Each rocker of an indoor robot's wheel suspension is calmed by a small upright hydraulic damper. This part hangs the damper's upper eye from a steel plate.

The datum is the plate's underside, midway between two 6.6 mm holes that lie 24 mm apart along y.
- M6 screws come down through these holes and reach 8 mm below the plate.
- The eye's centre is 12 mm below the plate and 16 mm to the side, along x. The eye is 11.6 mm wide and turns on a shoulder screw along x.
- That screw's shoulder seats at x = 10 mm, and its M6 thread is 11 mm long.
- The damper pushes or pulls with up to 600 N.
- The opposite side of the robot is a mirror image, and one part should serve both.

Yearly need: 400.

A bent bracket would flex under a load that sits beside its screws, so I use a solid block: 20 × 40 × 20 mm, sawn from square mild-steel bar and zinc plated.

Its side face, 10 mm from the screw line, is the seat for the shoulder screw. When the damper pulls, the block tips about its far top edge, and the two plate screws take 600 × 26 / 10 = 1,560 N, or 780 N each. That is light work for M6 in 8 mm of steel thread.

The cross thread lies 12 mm below the top. It passes between the two upright threads with 6 mm of steel on either side. I tap it right through, so the damper can hang on either face and one lug fits left and right.

The part in build123d (millimetres):

```python
"""Damper lug. Hangs under the middle plate and takes the damper's upper pin; z = 0 is its top."""

from build123d import *

MIDDLE_Z = 193
DAMPER_ZS = (80, 181)
DAMPER_LUG = (20, 40, 20)
DAMPER_LUG_PITCH = 24
UP = (0, 0, 1)
RIGHT = (1, 0, 0)
HANGING = (Align.CENTER, Align.CENTER, Align.MAX)


def at(x, y, z, facing=UP):
    """A place whose z axis points along facing; on a wall its y axis is upright."""
    across = RIGHT if facing[2] else Vector(UP).cross(Vector(facing))
    return Plane((x, y, z), x_dir=across, z_dir=facing).location


with BuildPart() as part:
    Box(*DAMPER_LUG, align=HANGING)
    with GridLocations(0, DAMPER_LUG_PITCH, 1, 2):
        Hole(3)
    with Locations(at(0, 0, DAMPER_ZS[1] - MIDDLE_Z, RIGHT)):
        Hole(3)

result = part.part
```
